The raised deck of a small survey catamaran is a rectangle of tubes. This part is one of its two long sides.

- Datum: the centreline corner at the fore end. The aft corner lies at 945 mm. At both corners it meets a 25 mm square stainless tube at 90 degrees, tops flush.
- Inboard, 25 mm square cross tubes meet it at 210 and 580 mm, and a third at 725 mm.
- Outboard, 25 mm square legs meet it at 0, 580 and 945 mm. A stainless tube, 40 mm wide and 25 mm high, lies along it from 40 to 330 mm. A 14 mm pillar stands on top at 760 mm.
- An instrument case and payload put up to 210 N on it between the first two legs.
- A sideways push on the craft sends about 60 N m across it at 580 mm, from the leg to the cross tube opposite.
- Salt spray; water must not collect inside.
- 20 a year.

The tubes it meets are stainless and 25 mm high, so I use 25 mm square tube in 316: the tops lie flush, and at 580 mm the leg's moment passes straight across to a cross tube of equal height. The wall is 1.5 mm. As a simple beam between the first two legs it sees 210 x 580 / 4 = 30 N m, which is about 30 MPa in this section, so the wall is set by welding rather than by bending.

Both ends are sawn at 45 degrees, 945 mm apart on the centreline. The mitres close the corners without plugs and leave no open tube end to the spray. One 4 mm hole in the middle of the underside drains the tube and lets gas out during welding. At twenty a year, sawing and one drilled hole need only a stop and a jig. The tube is polished after welding and needs no paint.

The part in CadQuery (millimetres):

```python
"""Deck side. Origin on the tube's axis, in the middle of its length; x along it, y inboard, z up.

The brief's datum, the fore corner, lies at x = -472.5 on the port side, and at x = 472.5 on the starboard side, where the same tube is turned round.
DECK_FORE and DECK_AFT are places along the craft; only the distance between them counts here.
"""

import cadquery as cq

TUBE = 25
TUBE_WALL = 1.5
TUBE_R = 2
DECK_FORE = -180
DECK_AFT = 765
VENT = 4

length = DECK_AFT - DECK_FORE
blank = length + 2 * TUBE

bore = (
    cq.Workplane("XY")
    .box(blank, TUBE - 2 * TUBE_WALL, TUBE - 2 * TUBE_WALL)
    .edges("|X")
    .fillet(TUBE_R - TUBE_WALL)
)
tube = cq.Workplane("XY").box(blank, TUBE, TUBE).edges("|X").fillet(TUBE_R).cut(bore)

# Both ends are mitred at 45 degrees, with the inboard side the shorter
mitres = (
    cq.Workplane("XY")
    .polyline(
        [
            (-length / 2 - TUBE, -TUBE),
            (length / 2 + TUBE, -TUBE),
            (length / 2 - TUBE, TUBE),
            (-length / 2 + TUBE, TUBE),
        ]
    )
    .close()
    .extrude(TUBE, both=True)
)

# Drain hole, through the lower wall only
drain = (
    cq.Workplane("XY", origin=(0, 0, -TUBE / 2))
    .circle(VENT / 2)
    .extrude(TUBE_WALL + 1)
)

result = tube.intersect(mitres).cut(drain)
```
